This upright wall parts a steam cleaner's dry switchgear bay, in front, from its boiler and tanks. 120 a year.

Datum: deck centre below the wall's front face; x right, z up, mm.
- Deck: M6 at x 0, ±130, 20 forward.
- Cabinet skin: x ±220 at the deck, leaning in 3.6°; bevelled lid, top at z 720. A 6 mm thick foam strip, lapping the wall's front by 6, closes the gap.
- Side sills: angles of 1.5 mm sheet along the skin, 42 high; their feet lie on the deck and reach in to x ±183.
- Three heaters behind the wall are drawn out forwards, within 76 of (−85, 125). Their cover: M4, 156 square.
- Switchgear, M4: x 26 and 116 at z 54 and 194; x 40 and 150 at z 310; x −170 and −50 at z 250.
- Circuit board centred on (−80, 470): standoffs at ±80, ±50 and at (21, 50), (−21, −50).
- Plugged leads at x −82, z 315 and 605: entries for 138 × 16 cut-outs, M4 at ±75.
- Power leads at z 230: grommets for 9 mm at x −40, 16 at 44, 65, 86, and 12 at 111, 169.
- Tank shelf: M5 at x −140 and −10, z 355; 75 N.

The wall must seal all round, carry the electrics and still let heaters and leads through. It is one piece of 1.5 mm galvanised sheet, laser-cut so that every hole comes from one program, and folded; hidden inside, it needs no paint.

Its edge stays 10 mm inside the cabinet's skin, so the foam, not the metal, takes up the tolerance. The side edges are folded back 20 mm, which stiffens the tall sheet and leaves the front face flat for the foam. The foot is folded forward 32 mm, where its three screws can be reached from the dry bay. It ends at x ±182, beside the sills' feet, but the foam begins only at x ±204. Between them the wall's lower edge hangs 1.5 mm above each sill's foot: left open, these two slots, each 22 mm long, would let water into the switchgear bay. So the foot is bedded in silicone, and both slots are filled with it from the dry bay, when the wall is fitted. It is the neutral-curing kind, as the acetic kind attacks zinc, and it has to be cut before the wall can come out again.

A round opening of 160 mm clears the heaters' 76 mm reach by 4 mm. Two slots of 138 × 16 mm pass the signal leads with their plugs already on. The power leads get single holes of 9, 12 and 16 mm for grommets. Sixteen 5.4 mm holes take pressed-in M4 nuts, so one fitter can mount everything from the front. The four beside the slots sit only 6 mm from the slots' ends, where such nuts need about 7 mm: with the edge free, it would bulge and the nut grip poorly. The cable entries fix both sizes, so a steel block that fills the slot holds its end while these nuts are pressed in.

CAD program (FreeCAD, mm):

```python
"""Splash wall. With its seal and hatch it parts the electrical bay from the wet one, from deck to lid; it carries the switchgear.
Drawn from the floor under the middle of the cabinet's front, with y running back: the brief's datum lies at (0, 130, 245)"""

import FreeCAD as App
import Part
from FreeCAD import Vector
from math import cos, radians, sin

BASE_W = 440
DECK_Z = 245
LEAN = 3.6
LID_SLOPE = 12
SHEET_T = 1.5
SEAL_T = 2
INSET = SHEET_T + SEAL_T
LID_EDGE_Y, LID_EDGE_Z = 35, 945
BEVEL_H = 33
BEVEL_SIDE = 24
SKIRT_H = 30
BREAKERS_AT = (71, 369)
CLEAR = {3: 3.4, 4: 4.5, 5: 5.5, 6: 6.6, 8: 9}
CLINCH = {3: (4.2, 6.3, 1.5), 4: (5.4, 7.9, 2), 5: (6.4, 8.7, 2), 6: (8.7, 11, 4)}  # hole, body, height
POST = 32
FOOT_IN = 38
WALL_Y = 130
WALL_IN = 10
SHELF_Z = 615
HEATER_OPENING = 160
HATCH_PITCH = 156
GROMMET_HOLE = 9
BOILER_X = -85
BOILER_Z = 370
RAIL_HOLES = 110
RAIL_AT = (95, 555)
HAT_H = 110
BOARD_AT = (-80, 715)
BOARD_W = 170
BOARD_H = 110
BOARD_HOLE_IN = 5
BOARD_MIDDLE_HOLE = 21
LOW_LANE_Z, HIGH_LANE_Z, POWER_LANE_Z, EARTH_BAR_AT, EARTH_WAYS, EARTH_PITCH = 560, 850, 475, (-110, 495), 9, 12
HEATER_LANES = (44, 65, 86)
BOILER_EARTH_LANE = -40
HEATER_LEAD_HOLE = 16
BRANCH_LEAD_HOLE = 12
ENTRY_X = -82
ENTRY_CUTOUT = (138, 16)
ENTRY_HOLES = 150


# A plane is its unit normal and its distance from the origin along it
def plane(origin, normal):
    return normal, normal.dot(origin)


def offset(face, d):
    return face[0], face[1] + d


def at_y(y):
    return Vector(0, 1, 0), y


def at_z(z):
    return Vector(0, 0, 1), z


def meet(a, b, c):
    """The point that three planes share."""
    (p, u), (q, v), (r, w) = a, b, c
    return (q.cross(r) * u + r.cross(p) * v + p.cross(q) * w) * (1 / p.dot(q.cross(r)))


def bevel(wall, end, width):
    """The plane of the lid's bevel along one wall."""
    high, low = meet(TOP, offset(wall, -width), end), meet(EAVES, wall, end)
    along = TOP[0].cross(wall[0])
    return plane(high, (low - high).cross(along).normalize())


RIGHT = plane(Vector(BASE_W / 2, 0, DECK_Z), Vector(cos(radians(LEAN)), 0, sin(radians(LEAN))))
TOP = plane(Vector(0, LID_EDGE_Y, LID_EDGE_Z), Vector(0, -sin(radians(LID_SLOPE)), cos(radians(LID_SLOPE))))
EAVES, POST_TOP = offset(TOP, -BEVEL_H), offset(TOP, -BEVEL_H - SKIRT_H - 1)
WALL = at_y(WALL_Y)

# Places on the wall are (x, z)
WALL_FEET = [(x, WALL_Y - 20) for x in (-130, 0, 130)]  # (x, y)
SHELF_SCREWS = [(x, SHELF_Z - 15) for x in (-140, -10)]
BOARD_HOLES = [(BOARD_AT[0] + i * (BOARD_W / 2 - BOARD_HOLE_IN), BOARD_AT[1] + k * (BOARD_H / 2 - BOARD_HOLE_IN))
               for i in (-1, 1) for k in (-1, 1)] + [
    (BOARD_AT[0] + side * BOARD_MIDDLE_HOLE, BOARD_AT[1] + side * (BOARD_H / 2 - BOARD_HOLE_IN)) for side in (1, -1)]
HAT_FEET = [(BREAKERS_AT[0] + x, BREAKERS_AT[1] + side * (HAT_H / 2 + 15)) for x in (-45, 45) for side in (1, -1)]
RAIL_SCREWS = [(RAIL_AT[0] + side * RAIL_HOLES / 2, RAIL_AT[1]) for side in (1, -1)]
RELAY, TERMINALS = (RAIL_AT[0] + x for x in (16, 74))
EARTH_BAR_SCREWS = [(EARTH_BAR_AT[0] + side * (EARTH_WAYS + 1) * EARTH_PITCH / 2, EARTH_BAR_AT[1]) for side in (1, -1)]
ENTRIES = [(ENTRY_X, z) for z in (LOW_LANE_Z, HIGH_LANE_Z)]
ENTRY_SCREWS = [(x + side * ENTRY_HOLES / 2, z) for x, z in ENTRIES for side in (1, -1)]
HATCH_SCREWS = [(BOILER_X + i * HATCH_PITCH / 2, BOILER_Z + k * HATCH_PITCH / 2) for i in (-1, 1) for k in (-1, 1)]
POWER_GROMMETS, BRANCH_GROMMETS = ([(x, POWER_LANE_Z) for x in lanes] for lanes in (HEATER_LANES, (RELAY, TERMINALS)))


def plate(points, depth):
    return Part.Face(Part.makePolygon(points + points[:1])).extrude(depth)


def drill(places, d):
    """Cutters for holes through the wall."""
    return [Part.makeCylinder(d / 2, 3 * SHEET_T, Vector(x, WALL_Y - SHEET_T, z), Vector(0, 1, 0)) for x, z in places]


def slot(x, z, w, h, r):
    """A cutter with round corners for an opening through the wall."""
    box = Part.makeBox(w, 3 * SHEET_T, h, Vector(x - w / 2, WALL_Y - SHEET_T, z - h / 2))
    return box.makeFillet(r, [e for e in box.Edges if e.BoundBox.YLength > SHEET_T])


radius = SHEET_T  # inside the bends
outer = radius + SHEET_T
foot_z = DECK_Z + SHEET_T
edge = offset(RIGHT, -WALL_IN)
slope = offset(bevel(offset(RIGHT, -INSET), at_y(0), BEVEL_SIDE), -WALL_IN)
roof = offset(TOP, -WALL_IN)

# The sheet between the bends
side = offset(edge, -outer)
half = [meet(WALL, at_z(foot_z + radius), side), meet(WALL, side, slope), meet(WALL, slope, roof)]
sheet = plate(half + [Vector(-p.x, p.y, p.z) for p in reversed(half)], Vector(0, SHEET_T, 0))

# The side flanges, bent back
front, back, low = at_y(WALL_Y + outer), at_y(WALL_Y + 20), at_z(DECK_Z + 5)
points = [meet(edge, front, low), meet(edge, back, low), meet(edge, back, POST_TOP), meet(edge, front, POST_TOP)]
inward = edge[0] * -SHEET_T
flange = plate(points, inward)
bottom, top = points[0], points[-1]
section = Part.Face(Part.makePolygon([bottom, top, top + inward, bottom + inward, bottom]))
bend = section.revolve(bottom - edge[0] * outer, bottom - top, 90)
right = [flange, bend]
left = [s.mirror(Vector(0, 0, 0), Vector(1, 0, 0)) for s in right]

# The foot is bedded in neutral-curing silicone, which also fills the slots between its ends and the foam; it isn't drawn
foot_x = BASE_W / 2 - FOOT_IN
bend_y, bend_z = WALL_Y - radius, foot_z + radius


def on_bend(r, angle):
    return Vector(-foot_x, bend_y + r * sin(radians(angle)), bend_z - r * cos(radians(angle)))


toe_low, toe_high = Vector(-foot_x, WALL_Y - POST, DECK_Z), Vector(-foot_x, WALL_Y - POST, foot_z)
profile = Part.Wire([
    Part.LineSegment(toe_low, on_bend(outer, 0)).toShape(),
    Part.Arc(on_bend(outer, 0), on_bend(outer, 45), on_bend(outer, 90)).toShape(),
    Part.LineSegment(on_bend(outer, 90), on_bend(radius, 90)).toShape(),
    Part.Arc(on_bend(radius, 90), on_bend(radius, 45), on_bend(radius, 0)).toShape(),
    Part.LineSegment(on_bend(radius, 0), toe_high).toShape(),
    Part.LineSegment(toe_high, toe_low).toShape(),
])
foot = Part.Face(profile).extrude(Vector(2 * foot_x, 0, 0))

wall = sheet.multiFuse(right + left + [foot]).removeSplitter()

holes = drill([(BOILER_X, BOILER_Z)], HEATER_OPENING)
holes += [Part.makeCylinder(CLEAR[6] / 2, 3 * SHEET_T, Vector(x, y, DECK_Z - SHEET_T)) for x, y in WALL_FEET]
holes += drill(SHELF_SCREWS, CLEAR[5])
holes += [slot(x, z, *ENTRY_CUTOUT, 3) for x, z in ENTRIES]  # passes the leads with their plugs on
holes += drill([(BOILER_EARTH_LANE, POWER_LANE_Z)], GROMMET_HOLE)
holes += drill(POWER_GROMMETS, HEATER_LEAD_HOLE)
holes += drill(BRANCH_GROMMETS, BRANCH_LEAD_HOLE)
holes += drill(BOARD_HOLES, 4.2)
# For M4 press-in nuts; a block in each cable slot holds its ends while the nuts beside them are pressed in
holes += drill(HAT_FEET + RAIL_SCREWS + EARTH_BAR_SCREWS + ENTRY_SCREWS + HATCH_SCREWS, CLINCH[4][0])

result = wall.cut(holes)
Part.show(result)
```
